- Closes the sloping front of a mug press, so that hands don't reach the hot heater shell behind it.
- Fits between two side plates, 174 mm apart inside. Their front edges are straight for about 63 mm from the top corner, then curve gently away, at a radius of 58 mm, to the base, about 183 mm down the edge. An 8 mm frame rod crosses between the plates 90 mm down the slope and 14 mm in from its line.
- Fixing: two M4 x 8 countersunk screws through each 3 mm side plate, 17 and 68 mm down the edge from the top corner and 8 mm in from it. They are driven from outside, with no access behind.
- Two screw heads stand behind the top of the slope, so the first 8 mm of the edge stays free.
- It carries no clamping force, only the push of a hand.
- Warm, dry air; 2,000 a year. Appearance counts, as this is the face the user sees.

A hand's push is the only load, so 1 mm DC01 sheet is enough once its sides are folded. The blank is laser cut and deburred, its lower part is rolled, two flanges are folded down, and the part is powder coated.

The cover is 173.5 mm wide, and its flanges are 65 mm long, from 10 to 75 mm down the slope. That leaves the screw heads free and covers both fixing points. It sits 1 mm inside the plates' straight edges, and at the flanges' lower end, where they curve away, about 0.3 mm proud.

A cover that ends with its flanges doesn't keep hands off the shell. It leaves a gap of 15 mm above the frame rod and one of about 50 mm under it, and the shell is only some 50 mm behind the rod. The sheet therefore runs on past the flanges. These keep it straight to 75 mm, so it then curves more tightly than the plates: rolled to an outside radius of 45 mm through 119°, until it lies level, then 8 mm flat to the rear. It clears the frame rod by about 4.5 mm, stands at most about 4 mm proud of the plates' edges, and leaves a slot of about 7 mm in front of the bar that joins the plates at the base, too narrow for a finger.

The curved part is 169 mm wide. That keeps it clear of the flanges' bends, which then need no relief cuts, and leaves 2.5 mm at each side. It has no folded sides, but a push of 50 N at its free edge bends it by only about 3 mm, at some 95 MPa, and DC01 yields at 140 MPa or more.

Powder coat adds about 0.08 mm to each flange, so a bare width of 174 mm ends up about 0.15 mm too wide for the gap. Folded to 173.5 mm, the cover goes in freely, and the screws draw its flanges out to the plates.

A 1 mm sheet can't hold an M4 thread, and nobody can reach a loose nut. Each flange therefore has two 5.4 mm holes for clinch nuts, 7 mm below the outer face. The flange is 14 mm deep: the nut's 7.9 mm body then clears the bend by about 1 mm and leaves 3 mm to the free edge.

CAD program (FreeCAD, mm):

```python
"""Front cover. x runs down the slope from the side plates' top corner, y across from the middle.
The straight part's outer face is z = 0, which lies 1 mm inside the plates' straight edges."""

import FreeCAD as App
import Part
from FreeCAD import Vector

SHEET = 1
BEND_R = 1
FRAME_W = 174
COVER_W = FRAME_W - 0.5  # leaves room for the powder coat
COVER_SPAN, COVER_INSET, COVER_FLANGE = (10, 75), 1, 14  # the span is the flanges'
CURVE_R, CURVE_ARC, CURVE_W = 45, 119, 169  # outside radius, degrees until the sheet lies level, width between the flanges' bends
LIP = 8  # flat, to the rear
COVER_SCREWS = (17, 68)
COVER_SCREW_IN = 8
CLINCH = {3: (4.2, 6.3, 1.5), 4: (5.4, 7.9, 2)}  # hole, body, height

half = COVER_W / 2 - SHEET
length = COVER_SPAN[1] - COVER_SPAN[0]


def rounded_box(width, height, radius):
    """Box on the flanges' lower edges, its two long top edges rounded."""
    box = Part.makeBox(length, width, height, Vector(COVER_SPAN[0], -width / 2, -COVER_FLANGE))
    top = height - COVER_FLANGE
    edges = [e for e in box.Edges if e.BoundBox.XLength > 1 and abs(e.CenterOfMass.z - top) < 0.01]
    # the top face's cross edges have no length in x
    return box.makeFillet(radius, edges)


inside = rounded_box(2 * half, COVER_FLANGE - SHEET, BEND_R)
screw_holes = [
    Part.makeCylinder(
        CLINCH[4][0] / 2,
        FRAME_W,
        Vector(s, -FRAME_W / 2, COVER_INSET - COVER_SCREW_IN),
        Vector(0, 1, 0),
    )
    for s in COVER_SCREWS
]

# Below the flanges the sheet curves round the frame rod, to keep hands off the heater
centre = Vector(COVER_SPAN[1], 0, -CURVE_R)
section = Part.Face(
    Part.makePolygon(
        [
            Vector(COVER_SPAN[1], -CURVE_W / 2, -SHEET),
            Vector(COVER_SPAN[1], CURVE_W / 2, -SHEET),
            Vector(COVER_SPAN[1], CURVE_W / 2, 0),
            Vector(COVER_SPAN[1], -CURVE_W / 2, 0),
            Vector(COVER_SPAN[1], -CURVE_W / 2, -SHEET),
        ]
    )
)
curve = section.revolve(centre, Vector(0, 1, 0), CURVE_ARC)
lip = Part.makeBox(LIP, CURVE_W, SHEET, Vector(COVER_SPAN[1], -CURVE_W / 2, -SHEET))
lip.rotate(centre, Vector(0, 1, 0), CURVE_ARC)

cover = rounded_box(COVER_W, COVER_FLANGE, BEND_R + SHEET)
cover = cover.cut(inside).cut(screw_holes)
cover = cover.multiFuse([curve, lip]).removeSplitter()

result = cover
Part.show(result)
```
